Two 20 x 32 x 7 mm ball bearings carry the turning wrist of a prosthetic hand, and something must keep their outer rings 10 mm apart in a 32 mm bore. The flat faces of those rings run from 28.4 mm across out to the bore. A 23 mm sleeve of the same 10 mm length turns inside with the shaft, and the two lengths must agree so that the bearings are not forced. A pull of up to 343 N on the hand may pass through the piece; 250 are needed a year.

Nothing slides on this piece and the load is small, so it is a plain sleeve of 6061, turned from tube.

The outside is 31.8 mm, 0.1 mm a side under the bore: it drops in freely and leaves the locating to the bearings. The bore is 29 mm, so the whole end bears on the flat of the outer ring, and 3 mm stays free round the turning sleeve inside. The end area is 134 mm², and 343 N on it makes 2.6 MPa.

Length is the one size that matters. It is faced to the same 10 mm as the inner sleeve, since a difference would load the balls sideways.

CAD program (CadQuery, mm):

```python
"""Outer spacer."""

import cadquery as cq

WRIST_OD = 32
BEARING_GAP = 10
OUTER_SPACER = (WRIST_OD - 3, WRIST_OD - 0.2)


def sleeve(bore, d, z0, z1):
    return cq.Workplane("XY", origin=(0, 0, z0)).circle(d / 2).circle(bore / 2).extrude(z1 - z0)


result = sleeve(*OUTER_SPACER, 0, BEARING_GAP)
```
